- Job: hold the mains cord of a hand tool, so that a 100 N pull never reaches the wires' connections.
- Cord: rubber-sheathed, 7.8 mm across. It lies on a narrow saddle 3.1 mm below the cord's nominal axis.
- Posts: two, 6.6 mm across at the foot and 6.1 mm at the top, 8 mm either side of the axis. Their tops are 3.1 mm above it, and each takes a 2.9 mm tapping screw with a 5.5 mm head.
- The sheath must be gripped firmly but not cut, however hard the screws are driven.
- Live wires are near, so the part must insulate and resist flame.
- It is fitted from above, either way up if possible.
- 40,000 a year.

A plain bridge across the two posts is enough. It is moulded in PA6-GF30 V0, which insulates, resists flame and keeps its stiffness when warm.

The bridge seats on the posts, so the gap over the saddle is always 6.2 mm. The 7.8 mm cord is squeezed by 1.6 mm, and extra torque on the screws cannot crush it further.

To hold 100 N with friction on two sides, at an assumed 0.4 for rubber, the squeeze must be 125 N. Over the 16 mm between screws that bends the bridge by 500 Nmm. A section 7.6 mm wide and 3.5 mm thick, with its edges rounded, sees about 33 MPa, well within the material. The grip itself still needs a pull test.

The ends are rounded, and the 3.3 mm holes clear the screws. Both faces are flat, so it works either way up.

The edges that cross the cord are rounded by 0.5 mm, on both faces. The sheath stands 0.8 mm proud of the bridge's underside on either side, so a hard pull could cut it on a square edge. Each face keeps a flat at least 6.5 mm wide, which covers the posts' 6.1 mm tops.

The saddle presses just as deep into the sheath from below. The designer of the motor housing, which carries it, is asked to round its edges across the cord by 0.5 mm too.

The part in CadQuery (millimetres):

```python
"""Cord clamp; z = 0 is the face on the posts, 3.1 mm above the cord's axis, which runs along x."""

import cadquery as cq

CORD_CLAMP_T = 3.5
EDGE_R = 0.5  # spares the cord's sheath
SIDES = (-1, 1)

CLAMP_SCREWS = [(0, s * 8) for s in SIDES]

outline = cq.Sketch().rect(7.6, 23.6).vertices().fillet(3.5)
screw_holes = (
    cq.Workplane("XY")
    .pushPoints(CLAMP_SCREWS)
    .circle(3.3 / 2)
    .extrude(CORD_CLAMP_T, taper=1)
)

result = (
    cq.Workplane("XY")
    .placeSketch(outline)
    .extrude(CORD_CLAMP_T, taper=1)
    .faces("|Z")  # both, as it is fitted either way up
    .edges()
    .fillet(EDGE_R)
    .cut(screw_holes)
)
```
